A rubber track is kept taut by a spring that pushes its front wheels forward. This piece carries their axle and slides inside the track beam. Distances are along the beam, behind the axle's axis, in the working position.

- Axle: 25.05 mm, pressed in crosswise. The wheels' inner faces are 68 mm apart.
- Guided by a plastic sleeve, 45 mm bore, from 62 to 212 mm.
- Travel: 15 mm forward and 35 mm back. A fixed 12 mm pin crosses the beam horizontally at 200 mm; it must end the travel and prevent turning.
- The spring, 30 mm inside and 50 mm outside, starts at 230 mm and pushes with up to 7.2 kN.
- A steel lug is welded on top, 10 to 22 mm in front of the axle.
- Half the machine, 2.4 kN, may rest on the wheels.
- Mud; grease in the sleeve. 400 a year.

Since the sleeve is round, a turned bar is the simplest slide: 44.7 mm in diameter, 0.3 mm under the bore. S355 takes the lug's weld without preheating, which C45 would want.

The body runs back to 230 mm. At the forward end of its travel its rear face stands at 215 mm, so it still fills the sleeve's whole length. A 28 mm spigot, 20 mm long, centres the spring.

A milled slot, 12.5 mm wide and right through, rides on the 12 mm pin. It keeps the slide from turning, and its ends give exactly the 50 mm of travel. The axle's hole is 25 mm, so the axle grips by 0.05 mm, with almost 10 mm of steel on each side.

Bending is light: at full reach, 2.4 kN × 77 mm over 8.77 cm³ is 21 MPa. The nose has a 6 mm chamfer.

The part in FreeCAD (millimetres):

```python
"""Tension slide."""

import FreeCAD as App
import Part
from FreeCAD import Vector

IDLER_AXLE_D = 25
GUIDE_U = 200
TENSION = (-15, 35)
SLIDE_D, SLIDE_NOSE, SLIDE_END, SLIDE_SLOT = 44.7, 30, 230, 12.5
SPRING_SPIGOT = 28
ALONG_X = Vector(1, 0, 0)


def bore(d, at, along, depth):
    """A round hole in the open part."""
    return Part.makeCylinder(d / 2, depth, at, along)


def turned(*profile):
    """Revolves the profile about z. Its points are (diameter, z); a third number chamfers that corner."""
    corners, points = [Vector(p[0] / 2, 0, p[1]) for p in profile], []
    for k, (p, corner) in enumerate(zip(profile, corners)):
        if len(p) > 2:
            for n in (corners[k - 1], corners[(k + 1) % len(corners)]):
                points.append(corner + (n - corner).normalize() * p[2])
        else:
            points.append(corner)
    face = Part.Face(Part.makePolygon(points + [points[0]]))
    return face.revolve(Vector(0, 0, 0), Vector(0, 0, 1), 360)


SLOT_ENDS = (GUIDE_U - TENSION[1] + 0.25, GUIDE_U - TENSION[0] - 0.25)

slide = turned((0, -SLIDE_NOSE), (SLIDE_D, -SLIDE_NOSE, 6), (SLIDE_D, SLIDE_END, 1), (SPRING_SPIGOT, SLIDE_END), (SPRING_SPIGOT, SLIDE_END + 20, 2), (0, SLIDE_END + 20))
slide = slide.cut(bore(IDLER_AXLE_D, Vector(-SLIDE_D, 0, 0), ALONG_X, 2 * SLIDE_D))

x, r = -SLIDE_D, SLIDE_SLOT / 2
low, high = SLOT_ENDS
slot = Part.Wire([
    Part.LineSegment(Vector(x, r, low), Vector(x, r, high)).toShape(),
    Part.Arc(Vector(x, r, high), Vector(x, 0, high + r), Vector(x, -r, high)).toShape(),
    Part.LineSegment(Vector(x, -r, high), Vector(x, -r, low)).toShape(),
    Part.Arc(Vector(x, -r, low), Vector(x, 0, low - r), Vector(x, r, low)).toShape(),
])
slide = slide.cut(Part.Face(slot).extrude(ALONG_X * (2 * SLIDE_D)))

result = slide.removeSplitter()
Part.show(result)
```
